Seven upright cards in a control box, each pushed home with 30 N, stand between a lower and an upper plate; 800 plates a year, and the pair may weigh 0.5 kg. From the middle of the card area on the outer face (y rearwards, z inwards) each takes seven polyamide guides at x pitch 30.48 mm with 10.4 × 5 mm snap legs at y ±75, four M4 spacers at x ±111, y ±90, and M3 screws at x ±15.24, ±45.72, ±76.2, ±106.68, z 9, for a circuit board at y −123.3 and the case wall at y 109.3. M4 screws driven from above hold the lower plate at y −64 (x −45.72, 15.24, 76.2) and 64 (x −76.2, −15.24, 45.72), M3 screws hold the upper at x ±45.72, y −109.3, and cooling air must rise through both.

One part can serve as floor and roof if its holes suit both when it is turned over. The six M4 holes are therefore staggered: turned over, the roof has a 56 × 14 mm air slot above each floor screw, wide enough for the driver. Twelve such slots let the air through.

I choose 1.5 mm aluminium 5052-H32, laser cut and bent. A plate weighs about 0.2 kg; in steel the pair would pass 1.1 kg. All guide holes lie in one blank, so their pitch doesn't depend on bends.

Side flanges 10 mm high stiffen the plate from front to rear. Eight tabs at each end, 10 mm wide and 14 high, take clinch nuts. A card's 30 N spreads over four tabs: 7.5 N x 8.25 mm / 3.75 mm³ = 17 MPa.

The leg holes are 6.6 mm long for 5 mm legs, so the polyamide can swell.

The part in FreeCAD (millimetres):

```python
"""Guide carrier. Floor of the cage and, turned over, its roof"""

import math

import FreeCAD as App
import Part
from FreeCAD import Vector

DEPTH = 250
T = 1.5
M4_CLEAR = 4.5
M4_ROOMY = 5
CLINCH_HOLE = 4.2
CARD_L = 220
SLOT_PITCH = 30.48
EDGE_GAP = 0.8
SLOTS = ["Output", "Output", "Input", "Input", "Analogue", "Processor", "Supply"]
PLUG_FLOOR = 1
SOCKET_H = 11.5
END_PLAY = 0.8  # the panel stops the card so far before its plug bottoms; the contacts bear 1.7
CARD_GAP = SOCKET_H + PLUG_FLOOR + END_PLAY  # card's edge to backplane
CLIP_PITCH = 150
CLIP_W = 5
CLIP_SPAN = 10.4
CLIP_PLAY = 0.2
CLIP_FLOAT = 1.6  # lengthwise, for the polyamide to swell
POST_PITCH = (222, 180)
CAGE_W = 240
CAGE_Y = DEPTH / 2 - EDGE_GAP - CARD_L / 2
FRONT, REAR = -CARD_L / 2 - CARD_GAP, DEPTH / 2 - T - CAGE_Y
SIDE_H, TAB_W, TAB_H, TAB_HOLE_Z = 10, 10, 14, 9
TAB_X = [(i - len(SLOTS) / 2) * SLOT_PITCH for i in range(len(SLOTS) + 1)]
VENT_SIZE, VENT_PITCH = (56, 14), 64
FOOT_HOLES = [(s * x, s * VENT_PITCH) for s in (-1, 1) for x in TAB_X[1:-1:2]]  # each has a vent of the roof over it, for the driver
VENTS = [(x, y) for x in TAB_X[1:-1] for y in (-VENT_PITCH, 0, VENT_PITCH) if (x, y) not in FOOT_HOLES]
RAIL_NUTS = [(x, FRONT + 14) for x in (TAB_X[2], TAB_X[-3])]


def folded(t, *corners):
    """Section of bent sheet, square at each bend: its outside runs through the corners."""
    inner_start = corners[0] + (corners[2] - corners[1]).normalize() * t
    inner_end = corners[-1] + (corners[-3] - corners[-2]).normalize() * t
    edges = [
        Part.LineSegment(corners[0], inner_start).toShape(),
        Part.LineSegment(corners[-1], inner_end).toShape(),
    ]
    for r, start, end in ((2 * t, corners[0], corners[-1]), (t, inner_start, inner_end)):
        for before, corner, after in zip(corners, corners[1:], corners[2:]):
            a = (before - corner).normalize()
            b = (after - corner).normalize()
            centre = corner + (a + b) * (2 * t)
            p1, p2 = centre - b * r, centre - a * r
            middle = centre - (a + b) * (r / math.sqrt(2))
            edges.append(Part.LineSegment(start, p1).toShape())
            edges.append(Part.Arc(p1, middle, p2).toShape())
            start = p2
        edges.append(Part.LineSegment(start, end).toShape())
    return Part.Face(Part.Wire(Part.sortEdges(edges)[0]))


def vent(x, y):
    """Slot through the plate, its length from front to rear, round at both ends."""
    length, width = VENT_SIZE
    r = width / 2
    h = length / 2 - r
    edges = [
        Part.LineSegment(Vector(x + r, y - h, 0), Vector(x + r, y + h, 0)).toShape(),
        Part.Arc(Vector(x + r, y + h, 0), Vector(x, y + h + r, 0), Vector(x - r, y + h, 0)).toShape(),
        Part.LineSegment(Vector(x - r, y + h, 0), Vector(x - r, y - h, 0)).toShape(),
        Part.Arc(Vector(x - r, y - h, 0), Vector(x, y - h - r, 0), Vector(x + r, y - h, 0)).toShape(),
    ]
    return Part.Face(Part.Wire(edges)).extrude(Vector(0, 0, T))


x, y = CAGE_W / 2, FRONT + 2 * T
section = folded(T, Vector(-x, y, SIDE_H), Vector(-x, y, 0), Vector(x, y, 0), Vector(x, y, SIDE_H))
carrier = section.extrude(Vector(0, REAR - FRONT - 4 * T, 0))

tabs, cuts = [], []
for y, corners in ((FRONT, [(FRONT, TAB_H), (FRONT, 0), (0, 0)]), (REAR - T, [(0, 0), (REAR, 0), (REAR, TAB_H)])):
    for tab in TAB_X:
        section = folded(T, *[Vector(tab - TAB_W / 2, cy, cz) for cy, cz in corners])
        tabs.append(section.extrude(Vector(TAB_W, 0, 0)))
        cuts.append(Part.makeCylinder(CLINCH_HOLE / 2, T, Vector(tab, y, TAB_HOLE_Z), Vector(0, 1, 0)))
carrier = carrier.multiFuse(tabs).removeSplitter()

clip_l, clip_w = CLIP_SPAN + CLIP_PLAY / 2, CLIP_W + CLIP_FLOAT
for i in range(len(SLOTS)):
    x = (i - (len(SLOTS) - 1) / 2) * SLOT_PITCH
    for y in (-CLIP_PITCH / 2, CLIP_PITCH / 2):
        cuts.append(Part.makeBox(clip_l, clip_w, T, Vector(x - clip_l / 2, y - clip_w / 2, 0)))
cuts += [vent(x, y) for x, y in VENTS]
posts = [(sx * POST_PITCH[0] / 2, sy * POST_PITCH[1] / 2) for sx in (-1, 1) for sy in (-1, 1)]
for diameter, places in ((M4_ROOMY, FOOT_HOLES), (M4_CLEAR, posts), (CLINCH_HOLE, RAIL_NUTS)):
    cuts += [Part.makeCylinder(diameter / 2, T, Vector(x, y, 0)) for x, y in places]

result = carrier.cut(cuts)
Part.show(result)
```
